A drone's flight controller, a case of 38 x 56 mm weighing 45 g, must be carried clear of the vibrating hub on four silicone damping balls. The balls stand on a 58 mm square and button into 6 mm holes in a panel 1.5 mm thick. The part lies 7 mm above the deck, the controller is stuck on top of it with foam pads, and radios and cable openings around it leave a space 80 mm square. We build 300 a year.

Nothing here bears a real load, so I want a flat, light sheet that the balls can grip. Phenolic laminate 1.5 mm thick fits their necks, and at 300 a year it is simply routed to shape without a mould.

The plate is 72 mm square, which leaves 4 mm of sheet outside each 6 mm hole and 4 mm of free space all round. The 7 mm corner radii share their centres with the holes, so that rim is even.

The controller needs support only along its edges. I cut a 22 x 34 mm window in the middle, which leaves lands 8 and 11 mm wide under the case for the foam pads. The plate weighs about 9 g.

CAD program (build123d, mm):

```python
"""Controller plate."""

from build123d import *

PLATE_T = 1.5
FC_PLATE = 72
FC_CORNER = 7
FC_WINDOW = (22, 34)
DAMPER_XY = 29
DAMPER_HOLE = 6


def four(x, y):
    return [(x, y), (-x, y), (-x, -y), (x, -y)]


with BuildPart() as plate:
    with BuildSketch():
        RectangleRounded(FC_PLATE, FC_PLATE, FC_CORNER)
        RectangleRounded(*FC_WINDOW, FC_CORNER, mode=Mode.SUBTRACT)
    extrude(amount=PLATE_T)
    with Locations(*four(DAMPER_XY, DAMPER_XY)):
        Hole(DAMPER_HOLE / 2)

result = plate.part
```
